Design the main plate of a plate shear's moving beam: it carries the upper blade and takes 330 kN upward anywhere along it, held down by rods at x ±1195. With x from mid-length, y rearward from the fixed blade's face and z up from the floor at the top of the stroke, the 2600 × 80 × 20 mm blade has its front at y 0.1 and its edge rising at 2° from z 840 at x −1300, with M12 screws 40 mm above the edge at 0, ±256, ±512, ±768, ±984 and ±1160 along it; end plates join at x ±1335, clevises 180 mm wide stand at z 1350 over the rods, and a deck at z 1070 to 1100 and a sloping back at z 1300 join behind. Above the plate, frame gussets hang down to z 1450 from x ±980 to ±1040; 60 plates a year.

A cut at mid-length bends the beam with 330 kN × 2390/4 = 197 kN m. The plate is 60 mm of S235 and rises there to z 1520, which makes it 615 mm deep and keeps it near 60 MPa on its own. With a straight top at z 1350 it would be 445 mm deep and bend by 1.0 mm, more than twice as much. The crest has come down by x ±945, clear of gussets and clevises.

The lower edge follows the blade at 2° and leaves 20 mm of it standing out. A pocket 17 mm deep gives the blade a shoulder, so that the cut presses on steel and not on the screws. The front face stands at y 3, so it passes behind the fixed blade.

The outline is flame cut. The pocket is milled, and its eleven M12 holes tapped through, on the welded beam, since welding would distort a finished seat.

The part in build123d (millimetres):

```python
"""Beam plate."""

import math
from build123d import *

X = Vector(1, 0, 0)
Y = Vector(0, 1, 0)


def row(count, pitch, middle=0):
    """Evenly spaced places about a middle."""
    return [middle + pitch * (k - (count - 1) / 2) for k in range(count)]


TABLE_TOP = 730
BLADE_L = 2600
BLADE_H = 80
BLADE_T = 20
UPPER_BLADE_XS = [-1160, -984, *row(7, 256), 984, 1160]  # midway between the hold-downs, where a key reaches them
WORK_Z = TABLE_TOP + BLADE_H
BLADE_SUNK = 1.5  # the screws' heads lie this far under the faces that pass each other, which leaves 1 for regrinding
GAP, OPENING, RAKE = 0.1, 30, 2  # smallest gap, daylight at the left end, degrees
EDGE = Pos(-BLADE_L / 2, GAP, WORK_Z + OPENING) * Rot(0, -RAKE, 0)  # left end of the upper cutting edge
BEAM_HALF, BEAM_FRONT, BEAM_T, BEAM_TOP, BLADE_PROUD = 1335, 3, 60, 1350, 20
BEAM_BACK = BEAM_FRONT + BEAM_T
CREST_TOP, CREST_HALF, CREST_FOOT, CREST_R = 1520, 600, 920, 100  # the main plate is deeper between the rods
PITCH = {3: 0.5, 4: 0.7, 5: 0.8, 6: 1, 8: 1.25, 10: 1.5, 12: 1.75, 16: 2, 20: 2.5}
UPRIGHT = (Align.CENTER, Align.CENTER, Align.MIN)
CUT = Mode.SUBTRACT


def toward(at, way, across=None):
    """A place whose z points along way, and its x along across."""
    way = Vector(way).normalized()
    across = across or (Y if abs(way.X) > 0.9 else X - way * way.X)
    return Plane(at, x_dir=across, z_dir=way).location


def outline(plane, points):
    """A closed sketch through points (u, v); a third number rounds that corner."""
    spots, turns = [Vector(*p[:2]) for p in points], []
    for k, p in enumerate(points):
        here = spots[k]
        back, on = (spots[k - 1] - here).normalized(), (spots[(k + 1) % len(spots)] - here).normalized()
        if len(p) == 3:
            half = math.radians(back.get_angle(on)) / 2
            reach = p[2] / math.tan(half)
            turns.append((here + back * reach, here + (back + on).normalized() * (p[2] / math.sin(half) - p[2]), here + on * reach))
        else:
            turns.append((here,))
    with BuildSketch(plane) as sketch:
        with BuildLine():
            for k, turn in enumerate(turns):
                if (turn[0] - turns[k - 1][-1]).length > 1e-6:
                    Line(turns[k - 1][-1], turn[0])
                if len(turn) == 3:
                    ThreePointArc(*turn)
        make_face()
    return sketch.sketch


def along_y(points, start, end, mode=Mode.ADD):
    """Extrudes a section drawn in x and z."""
    extrude(outline(Plane.XZ.offset(-start), points), end - start, dir=Y, mode=mode)


def boss(places, way, diameter, length, mode=Mode.ADD):
    with Locations(*[toward(at, way) for at in places]):
        Cylinder(diameter / 2, length, align=UPRIGHT, mode=mode)


def drill(places, way, diameter, depth):
    boss(places, way, diameter, depth, CUT)


def tap(places, way, size, depth, blind=True):
    """Tapped holes, plain at the thread's diameter; the core hole of a blind one runs three pitches on."""
    drill(places, way, size, depth)
    if blind:
        drill(places, way, round(size - PITCH[size] + 0.01, 1), depth + 3 * PITCH[size])


def within(place, points):
    """Points given in a place's own axes, in those of the machine."""
    return [(place * Pos(*p)).position for p in points]


def edge_z(x):
    """Height of the upper cutting edge."""
    return WORK_Z + OPENING + (x + BLADE_L / 2) * math.tan(math.radians(RAKE))


UPPER_BLADE_SCREWS = within(EDGE, [(BLADE_L / 2 + x, BLADE_SUNK, BLADE_H / 2) for x in UPPER_BLADE_XS])

seat = BLADE_H / math.cos(math.radians(RAKE))
ends, crest = (-BEAM_HALF, BEAM_HALF), [(BEAM_HALF, BEAM_TOP), (CREST_FOOT, BEAM_TOP, CREST_R), (CREST_HALF, CREST_TOP, CREST_R)]
with BuildPart() as plate:
    along_y([(x, edge_z(x) + BLADE_PROUD) for x in ends] + crest + [(-x, *rest) for x, *rest in crest[::-1]], BEAM_FRONT, BEAM_BACK)
    along_y([(x, edge_z(x)) for x in ends] + [(x, edge_z(x) + seat) for x in ends[::-1]], 0, GAP + BLADE_T, CUT)
    tap(UPPER_BLADE_SCREWS, Y, 12, BEAM_BACK, blind=False)

result = plate.part
```
